The range gears of a milling head are moved up and down by a bronze fork. Design the upright rod on which the fork slides.

The rod's axis is 137.6 mm from the spindle's axis. Heights count from the gear room's floor, which is iron at least 25 mm thick. The underside of the iron lid, 16 mm thick, is at 235 mm. The lid goes on last, located by its own dowels. The fork's sleeve has a 16 mm bore, is 60 mm long, and moves so that its middle lies between 102 and 142 mm. The large gear sweeps a radius of 126.3 mm about the spindle.

If gear teeth meet end to end, a hard pull on the lever tilts the fork with up to 80 N m. Oil jets wet everything. We build 150 heads a year, and the rod goes in from above, after the fork.

The sleeve sets the running diameter, ground to 15.96 mm. That also leaves 3.3 mm to the large gear.

Tilting the fork bends the rod. Held at both ends, it sees at most 0.6 of the 80 N m, with the sleeve at its highest: 48 N m, or 120 N/mm2. C45 bright bar carries that without hardening.

The lower end is 12.03 mm thick for 15 mm and is pressed into a 12 mm hole, so its shoulder stands on the floor. The upper end must find the lid without a fight. It is 11.96 mm thick, enters the lid by 7 mm, and only steadies the rod sideways. Its shoulder stops 0.2 mm under the lid, so the lid seats on its own joint and not on the rod.

The lower end is smaller than the body, so the rod passes down through the fork. Both ends are turned, and the rod is ground all over.

CAD program (FreeCAD, mm):

```python
"""Fork rod. It is pressed into the gear room's floor, and steadied by the lid."""

import FreeCAD as App
import Part
from FreeCAD import Vector

RUN = 0.04
PRESS = 0.03
END_PLAY = 0.2
HEAD_TOP = 1775
GEAR_FLOOR = 1522
GEAR_ROOM_FLOOR = GEAR_FLOOR + 18
FORK_ROD_ENDS = (15, 7)


def stepped(start, steps, edge=0.5):
    """A shaft from start through (diameter, end of that step), with both ends chamfered."""
    cylinders, z = [], start
    for d, end in steps:
        cylinders.append(Part.makeCylinder(d / 2, end - z, Vector(0, 0, z)))
        z = end
    shaft = cylinders[0].multiFuse(cylinders[1:]).removeSplitter()
    rims = [e for e in shaft.Edges if min(abs(e.CenterOfMass.z - start), abs(e.CenterOfMass.z - z)) < 1e-4]
    return shaft.makeChamfer(edge, rims)


length = HEAD_TOP - GEAR_ROOM_FLOOR
rod = stepped(-FORK_ROD_ENDS[0], [(12 + PRESS, 0), (16 - RUN, length - END_PLAY), (12 - RUN, length + FORK_ROD_ENDS[1])])

result = rod
Part.show(result)
```
